An assistive arm stands in a docking socket on a carriage. The socket needs a base that raises it and gathers its cables. Heights are from the carriage's top face; angles are about the dock's axis.

- Carriage: 50 mm centring bore, 4 mm deep with a closed floor; six M5 threads on a 120 mm circle, the first at 30°.
- Socket above: 140 mm flange and 90 mm centring bore, held by the same six screws through this base.
- Contact block: 66 mm across, sits inside the socket on top of the base, two M4 screws at 90° and 270° on a 56 mm circle. Its three leads come down 17 mm from the axis. A sensor's 5 mm lead comes down through a 7 mm slot in the block, which is open to its edge.
- Conduit fitting at about 120°: M16 × 1.5, 10 mm of thread, 19 mm collar.
- Two further cable entries, 8 mm, at 180° and 60°.
- Load: 120 Nm peak, in tilt or in twist.
- Spills are likely.
- Ten a year.

The conduit fitting sets the height. An M16 thread through the side of a 20 mm ring leaves 2 mm of metal above and below, and the 19 mm collar still finds a full seat. That collar needs a flat. Cutting back to 65.5 mm from the axis gives one 23 mm wide.

The ring is turned from aluminium 6061-T6 in two set-ups, 133 mm across. A 49.96 mm spigot below and an 89.96 mm one above, each 3 mm long, centre carriage and socket on one axis. The worst screw sees 4 × 120 / (6 × 0.12) = 0.67 kN from tilt.

The 42 mm bore is the junction where all leads meet and turn into the conduit. It clears the contacts' leads and leaves metal for the block's two M4 threads. All three side entries lie midway between the main screws, so no hole meets another.

Drink that gets into an empty dock runs through the block's slot onto the carriage's closed recess. Without a drain it would enter the conduit's hole 2.75 mm above the carriage, and find no other way out below the 8 mm entries, at 6 mm. So a groove crosses the ring's underside at 300°, 6 mm wide and 3 mm deep, from the bore through the lower spigot to the rim. Only the recess's own 4 mm can stay wet, below the conduit's hole.

CAD program (CadQuery, mm):

```python
"""Dock foot."""

import math
import cadquery as cq

LEAD_IN = 0.4
PLAY = 0.04  # between shaft and bore, at pilots and glued seats
PITCH = {2: 0.4, 2.5: 0.45, 3: 0.5, 4: 0.7, 5: 0.8, 6: 1, 8: 1.25, 10: 1.5}
CLEAR = {2: 2.4, 2.5: 2.9, 3: 3.4, 4: 4.5, 5: 5.5, 6: 6.6, 8: 9, 10: 11, 12: 13}
BLOCK_REACH = 6.3
DOCK_FOOT_OD = 133
DOCK_Z = 20
DOCK_PCD = 120
WELL_D = 90
DOCK_PILOT = 3
DOCK_BORE = 42
CONTACT_BLOCK_PCD = 56
GLAND_D = 16
GLAND_PITCH = 1.5
GLAND_THREAD = 10
CONDUIT_ANGLE = 120
GLAND_FLAT = 65.5
INLET_ANGLES = (180, 60)
INLET_D = 8
DRAIN_ANGLE = 300
DRAIN_W = 6
DRAIN_H = 3  # above the carriage


def corners(points):
    """The corners (r, z) of a turned section; a third number chamfers that corner."""
    out = []
    for before, (r, z, *edge), after in zip(points[-1:] + points[:-1], points, points[1:] + points[:1]):
        for other in (before, after) if edge else ():
            share = edge[0] / math.dist((r, z), other[:2])
            out.append((r + (other[0] - r) * share, z + (other[1] - z) * share))
        out += [] if edge else [(r, z)]
    return out


def turned(points):
    """The solid of revolution of that section about Z."""
    return cq.Workplane("XZ").polyline(corners(points)).close().revolve(360, (0, 0, 0), (0, 1, 0))


def polar(r, angle):
    return r * math.cos(math.radians(angle)), r * math.sin(math.radians(angle))


def circle(pcd, count, start=0):
    return [polar(pcd / 2, start + 360 * k / count) for k in range(count)]


def radial(r, angle, z):
    """A workplane on a cylinder, looking outward."""
    return cq.Workplane(cq.Plane(origin=(*polar(r, angle), z), xDir=(0, 0, -1), normal=(*polar(1, angle), 0)))


def tapped(d, reach):
    """The section of a blind tapped hole below z = 0, for a screw that reaches so far in."""
    depth = round(reach + 1.5 * PITCH[d] + 0.1, 1)
    core, end = round(d - PITCH[d] + 0.01, 1) / 2, depth + 2 * PITCH[d]
    return [(0, 0), (d / 2, 0), (d / 2, -depth), (core, -depth), (core, -end), (0, -end - 0.6 * core)]


C = LEAD_IN
DOCK_SCREWS = circle(DOCK_PCD, 6, 30)
PLATE_BORE = 50
DOCK_FOOT = [(DOCK_BORE / 2, -DOCK_PILOT, C), ((PLATE_BORE - PLAY) / 2, -DOCK_PILOT, C), ((PLATE_BORE - PLAY) / 2, 0), (DOCK_FOOT_OD / 2, 0, C), (DOCK_FOOT_OD / 2, DOCK_Z, C),
             ((WELL_D - PLAY) / 2, DOCK_Z), ((WELL_D - PLAY) / 2, DOCK_Z + DOCK_PILOT, C), (DOCK_BORE / 2, DOCK_Z + DOCK_PILOT, C)]
BLOCK_SCREWS, BLOCK_Z = circle(CONTACT_BLOCK_PCD, 2, 90), DOCK_Z + DOCK_PILOT
GLAND_SEAT, GLAND_TAP = radial(GLAND_FLAT, CONDUIT_ANGLE, DOCK_Z / 2), GLAND_THREAD + 2 * GLAND_PITCH
INLETS, INLET_DEPTH = [radial(DOCK_FOOT_OD / 2, a, DOCK_Z / 2) for a in INLET_ANGLES], (DOCK_FOOT_OD - DOCK_BORE) / 2 + 3

foot = turned(DOCK_FOOT)
foot = foot.cut(cq.Workplane("XY").pushPoints(DOCK_SCREWS).circle(CLEAR[5] / 2).extrude(DOCK_Z))
for x, y in BLOCK_SCREWS:
    foot = foot.cut(turned(tapped(4, BLOCK_REACH)).translate((x, y, BLOCK_Z)))

foot = foot.cut(GLAND_SEAT.box(DOCK_Z, 2 * DOCK_Z, DOCK_Z, centered=(True, True, False)))
foot = foot.copyWorkplane(GLAND_SEAT).pushPoints([(0, 0)]).cboreHole(GLAND_D - GLAND_PITCH, GLAND_D, GLAND_TAP, INLET_DEPTH)
for inlet in INLETS:
    foot = foot.cut(inlet.circle(INLET_D / 2).extrude(-INLET_DEPTH))

# lets spilt drink out of the bore, through the lower spigot too
drain = (
    cq.Workplane("XY")
    .box(DOCK_FOOT_OD, DRAIN_W, DOCK_Z, centered=(False, True, False))
    .translate((0, 0, DRAIN_H - DOCK_Z))
    .rotate((0, 0, 0), (0, 0, 1), DRAIN_ANGLE)
)
result = foot.cut(drain)
```
